Crews plug a battery into a survey drone before each flight. This holder keeps the drone's left-hand plug, as seen from the front, still while they push and pull.

Datum: the level of the hub plate's top face, under the middle of the plug's grip; y points to the rear. The plate itself ends short of this point, at about x = 10 mm, so the holder overhangs its edge.

- The grip is 21 wide, 12 long and 10 mm high, centred 28.6 mm up. A 17 x 8 mm shroud points rearward. Two 4 mm leads, 9 mm apart, leave forward.
- M3 screw ends rise from the hub at (18.9, 7.5) and (41.5, 30.1) mm, through nuts with flanges 5.6 mm wide and 1.5 mm high.
- On those screws stand two 5 mm hexagon posts, whose feet must be 5.5 mm above the hub.
- Push or pull: 50 N along y.
- The plug goes in from above with its leads already soldered, and must not lift out in use.
- 400 a year.

The holder has a tunnel beneath its pocket, which would need a slide in a mould. At 400 a year I print it in PA12 powder.

The foot is 5.5 mm thick, so the two posts clamp it to the hub, and recesses underneath take the nut flanges, with 0.2 mm play round them but none above, so the posts press it on the nuts as well. The plug drops into a pocket with 0.2 mm play all round. At each end, 3 mm forks stop the grip. The front opening is 14 mm wide for the leads and the rear one 17.4 mm for the shroud. The rear forks overlap the grip by 1.8 mm a side, and 50 N presses on them with under 2 MPa.

Two 2.2 mm side walls carry the pocket. They are 18.4 mm deep in the direction of the pull, so they see about 5 MPa. The offset foot takes the pull as a twist, at about 10 MPa. The tunnel between them saves material and lets a cable tie pass under the floor, up through a notch in each wall and over the plug.

CAD program (build123d, mm):

```python
"""Left plug holder."""

import math
from build123d import *

BOOM_STEP = 45
PLATE = 2
NUT_D = 5.6
NUT_HIGH = 1.5
CLAMP_PITCH = 32
CLAMP_HIGH = 15.5
PLATE_TOP = CLAMP_HIGH + PLATE
HUB_CLAMPS = (50, 110)
TIE_WIDE, TIE_THICK = 2.5, 1
NYLON_POST = 15
BOARD = 1.6
RING_Z = PLATE_TOP + NYLON_POST
RING_TOP = RING_Z + BOARD
PACK_WIRE_D = 4
PACK_BEND = 12
DECK_POST, SHORT_POST = 30, 26
DECK_Z = PLATE_TOP + NUT_HIGH + DECK_POST
PLUG_AT, PLUG_Z = (108, 59), RING_TOP + PACK_BEND  # the middle of a pack plug's grip
PLUG_GRIP = (21, 12, 10)
PLUG_SHROUD = (17, 14, 8)
PLUG_PITCH = 9
HOLDER_FOOT, HOLDER_BAR = DECK_Z - SHORT_POST - PLATE_TOP, 11
HOLDER_WALL, HOLDER_FLOOR, HOLDER_PLAY, HOLDER_HOLE = 2, 3, 0.2, 3.4
UP = (Align.CENTER, Align.CENTER, Align.MIN)


def turned(point, angle):
    c, s = math.cos(math.radians(angle)), math.sin(math.radians(angle))
    return point[0] * c - point[1] * s, point[0] * s + point[1] * c


def bearing_of(boom):
    return 90 - BOOM_STEP * (boom - 1)


SOCKET_SCREWS = [(HUB_CLAMPS[1], side * CLAMP_PITCH / 2) for side in (-1, 1)]
HOLDER_SCREWS = {side: [turned(at, bearing_of(boom)) for at in SOCKET_SCREWS] for side, boom in ((1, 2), (-1, 8))}
side = -1

(wide, long, high), floor = PLUG_GRIP, PLUG_Z - PLUG_GRIP[2] / 2 - PLATE_TOP
screws = [(x - side * PLUG_AT[0], y - PLUG_AT[1]) for x, y in HOLDER_SCREWS[side]]
outside = (wide + 2 * (HOLDER_PLAY + HOLDER_WALL), long + 2 * (HOLDER_PLAY + HOLDER_FLOOR))
with BuildPart() as holder:
    with BuildSketch():
        near = min(screws, key=lambda at: abs(at[0]))
        for start, end, width in ((*screws, HOLDER_BAR), (near, (-side * wide / 4, 0), long + 2 * HOLDER_WALL)):
            SlotCenterPoint((Vector(start) + Vector(end)) / 2, end, width)
    extrude(amount=HOLDER_FOOT)
    with BuildSketch():
        RectangleRounded(*outside, HOLDER_WALL)
    extrude(amount=floor + high)
    with Locations((0, 0, HOLDER_FOOT)):
        Box(wide, outside[1], floor - HOLDER_FLOOR - HOLDER_FOOT, align=UP, mode=Mode.SUBTRACT)
    with Locations((0, 0, floor)):
        Box(wide + 2 * HOLDER_PLAY, long + 2 * HOLDER_PLAY, high, align=UP, mode=Mode.SUBTRACT)
        Box(PLUG_PITCH + PACK_WIRE_D + 1, outside[1], high, align=UP, mode=Mode.SUBTRACT)
    with Locations((0, outside[1] / 4, floor + (high - PLUG_SHROUD[2]) / 2 - HOLDER_PLAY)):
        Box(PLUG_SHROUD[0] + 2 * HOLDER_PLAY, outside[1] / 2, high, align=UP, mode=Mode.SUBTRACT)
    with Locations(*[(s * (wide / 2 + HOLDER_WALL), 0, floor - HOLDER_FLOOR - 2 * TIE_THICK) for s in (-1, 1)]):
        Box(2 * HOLDER_WALL, TIE_WIDE + 0.5, 2 * high, align=UP, mode=Mode.SUBTRACT)
    with Locations(*screws):
        Cylinder(HOLDER_HOLE / 2, HOLDER_FOOT, align=UP, mode=Mode.SUBTRACT)
        Cylinder(NUT_D / 2 + HOLDER_PLAY, NUT_HIGH, align=UP, mode=Mode.SUBTRACT)

result = holder.part
```
